The glass top of a textile printing table, 10 mm thick and 1,236 mm wide, lies on crossbars between two side beams, and this is the crossbar. The beams are 35 mm square with their inner faces 1,330 mm apart; the bar's upper face lies 3 mm below their tops, which leaves room for a rubber strip, and at some bars two panes meet over the middle with a gap of 2 mm, so both need a seat. The next bars stand up to 785 mm away on one side and 550 mm on the other, which puts 202 N of glass on a bar, and a printer may press a squeegee down with another 200 N anywhere; the hall is indoors, and 1,800 bars are needed a year.

The bar has to span 1,330 mm, seat two pane edges and end on the beams' side faces. A square S235 tube of 30 × 30 × 2, sawn square and welded in, does this without further work.

Below the strip, 32 mm of beam face is left, so a height of 30 mm lands almost fully on it. Between its rounded edges the top is 24 mm flat, which gives each pane 11 mm beside the gap.

With pinned ends, the glass makes 202 × 1,330 / 8 = 34 N m and the squeegee 200 × 1,330 / 4 = 67 N m. On a section modulus of 1,870 mm³ that is 54 MPa, far below the yield of 235 MPa. Stiffness is the weaker side: the squeegee alone bends a pinned bar by 1.7 mm. The welds and the glass reduce that.

The part in CadQuery (millimetres):

```python
"""Bearer."""

import cadquery as cq

WALL, TUBE_R = 2, 3  # the tube's wall and outer corner radius
BEAM = 35
BEARER = 30
RAIL_Y = 682.5
BEARER_L = 2 * RAIL_Y - BEAM


def tube(width, height, length, plane):
    """Oblong tube, centred on the plane of its section."""
    outer = cq.Workplane(plane).rect(width, height).extrude(length / 2, both=True)
    bore = (
        cq.Workplane(plane)
        .rect(width - 2 * WALL, height - 2 * WALL)
        .extrude(length / 2, both=True)
    )
    along = "|" + {"XY": "Z", "XZ": "Y", "YZ": "X"}[plane]
    return outer.edges(along).fillet(TUBE_R).cut(bore.edges(along).fillet(TUBE_R - WALL))


result = tube(BEARER, BEARER, BEARER_L, "XZ")
```
